Upright bottles leave a guarded cell through an opening in a sheet wall. Two light-curtain bars hang at its sides, and this part carries them from the opening's top edge.

- Datum: the wall's inner face, at the top edge, midway between the bars.
- The wall is 1.21 mm 304 stainless and flexes along that edge.
- The bars' outer faces are 139 mm apart. Each bar is 12 mm thick, 48 mm deep and 238 mm long, and weighs 150 g.
- A bar starts 2 mm from the wall. Its top has two M4 threads, 10 mm deep, 18 and 34 mm from the wall.
- The bars must stay facing each other.
- Nothing but the bars may hang below the edge.
- A cabinet post stands 72.5 mm from the middle on one side.
- Wiped down daily; 60 needed a year.

Two bars that must face each other want one common seat, so a single angle spans both. It is 143 mm long, 2 mm past each bar, and still clears the post by 1 mm.

The shelf reaches 50 mm in from the wall, which covers the full depth of the bars. Four 4.5 mm holes take the M4 screws from above, with a little play for lining up the beams. The other leg stands 30 mm up the wall, where it is welded. That stiffens the thin edge, and it keeps all the metal above the opening, out of the bottles' way.

I cut it from 1.9 mm 304 sheet on the laser and fold it once. The bars weigh only 0.3 kg together, so the gauge is there for a flat, steady seat. The same grade as the wall suits the weld and the cleaning.

The part in CadQuery (millimetres):

```python
"""Outfeed bracket."""

import cadquery as cq

STOUT = 1.9
CLEAR = {4: 4.5, 5: 5.5, 6: 6.6, 8: 9, 10: 11, 12: 13.5}
SIDES = (-1, 1)
OUTFEED_SLOT = (-390, 882)
CURTAIN, CURTAIN_ANGLE, CURTAIN_SCREWS = (40, 12), 50, (18, 34)  # a light curtain's bar: its depth of 48 less 4 at each edge, and its thickness; the shelf's reach; the screws' distances from the wall
CURTAINS = {"Infeed": ((-249.5, 159.5), 96), "Outfeed": ((-517, OUTFEED_SLOT[0] + CURTAIN[1]), 238)}  # the backs of the two bars, and their length


def curtain_bracket(which):
    """Welded inside a wall along an opening's lintel, which it stiffens."""
    half = (CURTAINS[which][0][1] - CURTAINS[which][0][0]) / 2
    bracket = (
        cq.Workplane("XZ")
        .polyline([(0, 30), (0, 0), (CURTAIN_ANGLE, 0), (CURTAIN_ANGLE, STOUT), (STOUT, STOUT), (STOUT, 30)])
        .close()
        .extrude(half + 2, both=True)
        .edges(cq.selectors.NearestToPointSelector((0, 0, 0)))
        .fillet(2 * STOUT)
        .edges(cq.selectors.NearestToPointSelector((STOUT, 0, STOUT)))
        .fillet(STOUT)
    )
    holes = (
        cq.Workplane("XY")
        .pushPoints([(x, side * (half - CURTAIN[1] / 2)) for x in CURTAIN_SCREWS for side in SIDES])
        .circle(CLEAR[4] / 2)
        .extrude(STOUT)
    )
    return bracket.cut(holes)


result = curtain_bracket("Outfeed")
```
